Inside a folding rotor arm, this member joins the frame to the fold. Measured inboard from the fold's face, it sits in a socket with a 60.2 mm bore from 16 to 76 mm, and in a frame block with the same bore from 210 to 310 mm; an M4 screw tip at 58 mm and an M5 tip at 260 mm reach in from above and below, as a safeguard should the main joint fail. The rotors pull up with at most 1.16 kN, 570 mm outboard of the face, and a coil of wires 39 mm across runs through the middle. It works outdoors in rain, and 320 are made a year.

Both bores ask for a 60 mm round outside, and the wires for a hollow inside, so this is a tube sawn to 294 mm. It starts at the socket's inner shoulder and ends flush with the block.

Bending is worst at the block's near edge: 1.16 kN × (570 + 210) mm = 0.90 kN m. A 2 mm wall has a section modulus of 5,110 mm³, so the stress is 176 MPa. 7075-T6 leaves ample reserve for gusts and for a load that comes back at every flight.

The 0.2 mm of clearance on the diameter is the gap for adhesive, over 60 mm of length in the socket and 100 mm in the block. Two cross-drilled pairs of holes, 4.2 and 5.2 mm, let the screw tips stand in the wall, so the tube can neither slide nor turn if a bond lets go. Anodising protects it from the weather.

The model, in build123d:

```python
"""Stub tube."""

from collections import namedtuple
from build123d import *

TUBE_D = 60
TUBE_WALL = 2
ROOT_FROM, ROOT_L = -310, 100
ROOT_U = ROOT_FROM + ROOT_L / 2
TUBE_STOP = 16
SLEEVE_SCREW, SLEEVE_SCREW_U = 4, 58
CORE = {3: 2.5, 4: 3.3, 5: 4.2, 6: 5, 8: 6.8}
X = Vector(1, 0, 0)
Z = Vector(0, 0, 1)
BOTH = (1, -1)
Drilled = namedtuple("Drilled", "at way d depth thread", defaults=[0])  # way: out of the mouth; thread: tapped depth


def facing(at, way):
    return Plane(Vector(at), z_dir=way).location


def drilled(holes):
    """The room that drills and taps leave."""
    tools = []
    for hole in holes:
        down = Plane(Vector(hole.at), z_dir=-Vector(hole.way))
        tools.append(Solid.make_cylinder(hole.d / 2, hole.thread or hole.depth, down))
        if 0 < hole.thread < hole.depth:
            tools.append(Solid.make_cylinder(CORE[hole.d] / 2, hole.depth, down))
    return tools


def tube(d, wall, length):
    with BuildPart(mode=Mode.PRIVATE) as piece:
        with BuildSketch():
            Circle(d / 2)
            Circle(d / 2 - wall, mode=Mode.SUBTRACT)
        extrude(amount=length)
    return piece.part


def tube_pins(sleeve_u, block_u):
    """Screws' tips stand in these holes, in case a bond fails."""
    return [Drilled((u, 0, s * TUBE_D / 2), Z * s, d + 0.2, 2 * TUBE_WALL) for u, d in ((sleeve_u, SLEEVE_SCREW), (block_u, 5)) for s in BOTH]


STUB_HOLES = tube_pins(-SLEEVE_SCREW_U, ROOT_U)

with BuildPart() as stub:
    with Locations(facing((ROOT_FROM, 0, 0), X)):
        add(tube(TUBE_D, TUBE_WALL, -ROOT_FROM - TUBE_STOP))
    add(drilled(STUB_HOLES), mode=Mode.SUBTRACT)

result = stub.part
```
